- A side plate of a robot's sprung axle. It carries one driven wheel and swings about a pivot ahead of it.
- All positions run from the pivot axis, as distance behind and height above:
  - pivot tube, 22 mm outside: 0, 0
  - cross tube to the opposite plate, 25 mm outside: 52, 16
  - spring seat, whose tab is 20 mm long and 8 mm high: centre at 90, 10
  - wheel axle, 16 mm with two level flats 14 mm apart: 140, 43
- Within 15 mm fore and aft of the pivot, the plate swings inside a bracket with 18 mm of room below the axis.
- Worst load: 640 N upward at the wheel, whose middle is 46 mm outside the plate. The spring and its stop push back down on the seat, 27 mm inside the plate. The motor also turns its axle against the flats with up to 12 N m.
- The tyre must stay upright under load.
- Indoor use, with some cleaning water.
- Needed: 3,000 a year.

Everything here passes through one flat plate, so I laser-cut it from 10 mm S235 steel, which welds well to the tubes and the seat. The cut holes locate these parts for welding, with 0.4 mm of play. Once welded, the axle is zinc-plated, since bare S235 would rust in the cleaning water.

Thickness follows from twist. The wheel's offset gives 640 N × 46 mm = 29 N m. The seat takes up to 640 × 140 / 90 = 1,000 N, 27 mm inside the plate, which adds 27 N m the same way. Above the seat's slot only 32 mm of plate height remains, and the stress there is about 3.7 × 56,000 / (32 × 10²) = 65 MPa. Strength is ample, but stiffness counts: between axle and cross tube the plate twists about 0.2 degree. At half the thickness it would be eight times as much, and the tyre would lean by more than a degree.

The axle's hole repeats its two flats, so the plate itself takes the motor's torque. The eye round the pivot has a radius of 16 mm, to swing inside the bracket. Round the axle it is 21 mm. Straight edges join the two and widen the plate to about 50 mm at the spring seat.

The part in OpenSCAD (millimetres):

```openscad
// Arm plate. Lies in the y-z plane with the pivot at the origin.

$fn = 96;

WHEEL_R = 85;
AXLE_D = 16;
AXLE_FLATS = 14;
ARM_T = 10;
ARM_EYE_R = 21;
PIVOT_Y = -140;
PIVOT_Z = 42;
PIVOT_EYE_R = 16;
ARM_BOSS_D = 22;
TUBE_Y = -88;
TUBE_Z = 58;
TUBE_D = 25;
CUT_PLAY = 0.4;  // round what sits in a laser-cut hole or slot
ROD_Y = -50;
SEAT_Z = 56;
SEAT_T = 8;
SEAT_TAB_W = 20;

pivot = [PIVOT_Y, PIVOT_Z];
axle = [0, WHEEL_R] - pivot;
tube = [TUBE_Y, TUBE_Z] - pivot;
seat = [ROD_Y, SEAT_Z - SEAT_T / 2] - pivot;

function polar(r, bearing) = r * [sin(bearing), -cos(bearing)];
function rim(centre, r, bearing) = centre + polar(r, bearing);

// The hub motor's axle: M16 with two flats.
module axle_section(play = 0) {
    intersection() {
        circle(d = AXLE_D + play);
        square([2 * AXLE_D, AXLE_FLATS + play], center = true);
    }
}

module outline() {
    circle(PIVOT_EYE_R);
    translate(axle) circle(ARM_EYE_R);
    polygon([
        polar(PIVOT_EYE_R, 20),
        rim(tube, ARM_EYE_R, 0),
        seat + [SEAT_TAB_W, -ARM_T],
        rim(axle, ARM_EYE_R, 35),
        rim(axle, ARM_EYE_R, 210),
        rim(tube, ARM_EYE_R, 200),
        polar(PIVOT_EYE_R, 190)
    ]);
}

rotate([90, 0, 90])
    linear_extrude(ARM_T, center = true)
        difference() {
            outline();
            circle(d = ARM_BOSS_D + CUT_PLAY);
            translate(tube) circle(d = TUBE_D + CUT_PLAY);
            translate(seat)
                square([SEAT_TAB_W + CUT_PLAY, SEAT_T + CUT_PLAY], center = true);
            translate(axle) axle_section(CUT_PLAY);
        }
```
